Inside the base of a toy crane a water-filled syringe lies flat and pushes a rack. This part takes the thrust of its barrel. The datum is the syringe's axis.

Neighbours:
- Syringe: barrel 14.5 mm in diameter; flange 26 mm wide, 16 high and 2 thick. The part stands against the flange's nozzle side and goes on over the nozzle.
- Floor and deck: each 3 mm thick, their facing sides 10.5 mm below and above the axis. Each has two windows 10.15 mm wide, centred 7 mm to either side of the axis and 8.45 mm long along it.
- A 3 mm plate on the flange's other side shares those windows.
- A side wall 15 mm from the axis.

Requirements:
- Take 30 N from the flange, along the axis.
- Keep the flange trapped between this part and that plate.
- Build and rebuild without tools or glue.
- 10,000 a year.

The thrust has to pass from the flange into floor and deck, so the part is an upright plate keyed into both. I cut it from 3 mm MDF by laser; two such boards and the flange fill the 8.45 mm window with only the play of the fits.

It is 28 mm wide, to back the whole flange and still clear the side wall by 1 mm. The 14.8 mm hole lets the barrel through and leaves 3.1 mm of board above and below.

Taken as a beam between floor and deck, 30 N gives 30 x 21/4 = 158 N mm. Across the hole 13.2 mm of width is left, so the stress is about 8 N/mm², well inside what MDF carries.

Two plain 3 mm tenons drop into the floor. The two upper tabs go through the deck and stand 4.5 mm above it, notched for a rubber band that ties them to the neighbouring plate, with the flange trapped between the two.

The part in CadQuery (millimetres):

```python
"""Barrel holder."""

import cadquery as cq

SHEET = 3
RUN = 0.3  # play of what slides along or slips through
LEAD_IN = 0.5
NOTCH_W, NOTCH_DEEP, TAB_HEAD = 2.2, 0.8, 2.3  # a band's seat, and the board beyond it
STUB = NOTCH_W + TAB_HEAD
BARREL_D = 14.5
BOX_H = 21
HOLDER_W, HOLDER_TAB_Y, HOLDER_TAB_W = 28, 7, 10


def mirrored(*half):
    """A polygon's corners, from those on the right of its middle line."""
    return [*half, *[(-x, y) for x, y in reversed(half) if x]]


def tenon(width, length, lead=LEAD_IN):
    """A plain tab with lead-ins, pointing up."""
    h = width / 2
    return board(mirrored((h, 0), (h, length - lead), (h - lead, length)))


def tab(width, grip):
    """A tab that passes through grip of board and takes a band in its notches, pointing up."""
    h, neck, tip = width / 2, width / 2 - NOTCH_DEEP, grip + STUB
    side = (h, 0), (h, grip), (neck, grip), (neck, grip + NOTCH_W), (h, grip + NOTCH_W), (h, tip - LEAD_IN), (h - LEAD_IN, tip)
    return board(mirrored(*side))


def board(points, thickness=SHEET):
    """Gives the outline the board's thickness, half to each side."""
    return cq.Workplane("XY", origin=(0, 0, -thickness / 2)).polyline(points).close().extrude(thickness)


holder = cq.Workplane("XY").box(HOLDER_W, BOX_H, SHEET).faces(">Z").workplane().hole(BARREL_D + RUN)

top_tab = tab(HOLDER_TAB_W, SHEET)
bottom_tenon = tenon(HOLDER_TAB_W, SHEET).rotate((0, 0, 0), (0, 0, 1), 180)
for x in (-HOLDER_TAB_Y, HOLDER_TAB_Y):
    holder = holder.union(top_tab.translate((x, BOX_H / 2, 0)))
    holder = holder.union(bottom_tenon.translate((x, -BOX_H / 2, 0)))

result = holder
```
